Each model jet has two small ducted fans, so 100,000 of these are needed yearly. The piece holds the motor on the duct's axis and gives the rotor a round, close wall. Distances run aft from its front edge.

It lies in a foam seat 33.5 mm in diameter and 18.2 mm long, split level through the axis. The upper foam has a groove over the last 4 mm, reaching at least 19 mm from the axis on both sides.

The rotor is 30 mm in diameter and wants 0.5 mm at its tips; its hub ends at 11.5 mm. Behind it comes a motor can of 10 × 20 mm, with its front face at 13 mm. A 3 mm boss on the rotor reaches back to 12.5 mm.

Thrust is 0.5 N forward, torque 2.8 N·mm at peak. In steady running the can sheds 2.3 W and must be cooled by the fan's air.

Air has to pass between wall and motor, so a ring carries a small centre tube on four struts. Each strut is 0.9 mm thick; together they block about 34 of 640 mm², or 5%.

The ring's bore is 31 mm, for the tip gap. The tube grips only 8 mm of the can and leaves 12 mm in the airstream for cooling. Thrust pushes the motor forward against a 1 mm lip, whose opening clears the rotor's boss. Moulded bores vary, so the tube is 0.2 mm wider than the can, and eight ribs, 0.2 mm tighter than the can, centre it. The space between the ribs takes epoxy.

Two lugs reach 18.5 mm from the axis into the foam's groove and stop the ring from turning. PA6 is tough enough for the thin struts and takes the can's warmth. All walls taper along the axis, so the injection mould needs no slides.

CAD program (build123d, mm):

```python
"""Fan shroud."""

import math
from functools import cache
from build123d import *

FINE_DRAFT = 0.6
SHROUD_LENGTH = 18
SHROUD_D = 33.4
THROAT_D = 31
STRUTS, STRUT_WALL, STRUT_CHORD = 4, 0.9, 5
LUG_REACH, LUG_LENGTH, LUG_WALL = 18.5, 3, 1.5
MOTOR_D = 10
MOTOR_AT, TUBE_D, TUBE_LENGTH, TUBE_LIP = 13, 12.1, 8, 1  # a short seat leaves most of the can in the airstream
MOTOR_RIBS, RIB_WIDTH, MOTOR_PRESS, MOTOR_PLAY = 8, 0.8, 0.2, 0.2  # crush ribs centre the can, and epoxy between them locks it
BOSS_D = 3


def tan(degrees):
    return math.tan(math.radians(degrees))


@cache
def make_fan_shroud():
    """A ring with two lugs, and four struts that carry the motor's tube. z runs aft from the front edge and y points down, so the lugs lie just above the axis."""
    lean, nose, end, bore = SHROUD_LENGTH * tan(FINE_DRAFT), MOTOR_AT - TUBE_LIP, MOTOR_AT + TUBE_LENGTH, (MOTOR_D + MOTOR_PLAY) / 2
    slim = TUBE_D / 2 - (end - SHROUD_LENGTH) * tan(FINE_DRAFT)
    with BuildPart() as shroud:
        with BuildSketch(Plane.XZ):
            Polygon((THROAT_D / 2 + lean / 2, 0.3), (THROAT_D / 2 + lean / 2 + 0.3, 0), (SHROUD_D / 2 - lean, 0), (SHROUD_D / 2, SHROUD_LENGTH),
                    (THROAT_D / 2 - lean / 2, SHROUD_LENGTH), align=None)
            Polygon((BOSS_D / 2 + 0.7, nose), (slim - 0.4, nose), (slim, nose + 0.4), (TUBE_D / 2, SHROUD_LENGTH), (slim, end),
                    (bore + TUBE_LENGTH * tan(FINE_DRAFT), end), (bore, MOTOR_AT), (BOSS_D / 2 + 0.8, MOTOR_AT), align=None)
        revolve(axis=Axis.Z)
        with BuildPart(mode=Mode.PRIVATE) as rib:
            crest = (MOTOR_D - MOTOR_PRESS) / 2
            with BuildSketch(Plane.XZ):
                Polygon((crest, MOTOR_AT), (bore + 0.2, MOTOR_AT), (bore + 0.2, end - 0.2), (crest, end - 1.5), align=None)
            extrude(amount=RIB_WIDTH / 2, both=True)
        with PolarLocations(0, MOTOR_RIBS, 180 / MOTOR_RIBS):
            add(rib.part)
        with BuildSketch(Plane.XY.offset(SHROUD_LENGTH)), PolarLocations((TUBE_D + THROAT_D) / 4, STRUTS):
            Rectangle((THROAT_D - TUBE_D) / 2 + 0.8, STRUT_WALL)
        extrude(amount=-STRUT_CHORD, taper=1)
        with BuildSketch(Plane.XY.offset(SHROUD_LENGTH)), Locations(*[(s * (LUG_REACH + THROAT_D / 2 + 0.5) / 2, -LUG_WALL / 2) for s in (1, -1)]):
            Rectangle(LUG_REACH - THROAT_D / 2 - 0.5, LUG_WALL)
        extrude(amount=-LUG_LENGTH, taper=FINE_DRAFT)
    return shroud.part


result = make_fan_shroud()
```
